A valve stem of 13.93 mm diameter turns a quarter turn at a time in this bearing, which sits in an iron bore of 16 mm H7, 16 mm long, with a shoulder at its inner end. The stem enters from the outer end and carries an O-ring of 1.8 mm cord in a groove of 11.2 mm root diameter, which runs on the bearing's bore 9 mm from the shoulder; no water may pass behind the bearing either. The radial load is up to 1.55 kN, the stem's play should be about 0.07 mm, and each valve has two, so 20,000 a year.

Phosphor bronze suits slow turning under load in damp places, and 1550 / (14 × 16) = 6.9 MPa is light for it. The bush is turned from tube. A wrapped one would be cheaper, but the O-ring would leak at its seam.

A press fit both holds it and seals its back. The outside is 16.04 mm with limits of +0.02 and -0.01, which gives 0.012 to 0.06 mm of interference in the H7 seat. The bore is made 14.03 mm and closes to about 14.00 when pressed in, which leaves the play asked for.

Both lead-ins are 1.5 mm long and 0.45 deep. The outer one is at the end that goes in first and guides the bush into its seat. The inner one is at the other end, where the stem's O-ring arrives.

The model, in CadQuery:

```python
"""Bush. The end at z = 0 goes in first."""

import cadquery as cq

BUSH_SEAT = 16
STEM_D = 14
BUSH_L, BUSH_PRESS = 16, 0.04
BUSH_BORE = STEM_D + 0.03  # closes to size when pressed in
LEAD_L, LEAD_DEPTH = 1.5, 0.45  # lead-ins: outside at one end for the seat, inside at the other for the O-rings

inner, outer = BUSH_BORE / 2, (BUSH_SEAT + BUSH_PRESS) / 2
result = (
    cq.Workplane("XZ")
    .polyline([
        (inner, 0),
        (outer - LEAD_DEPTH, 0),
        (outer, LEAD_L),
        (outer, BUSH_L),
        (inner + LEAD_DEPTH, BUSH_L),
        (inner, BUSH_L - LEAD_L),
    ])
    .close()
    .revolve(360, (0, 0, 0), (0, 1, 0))
)
```
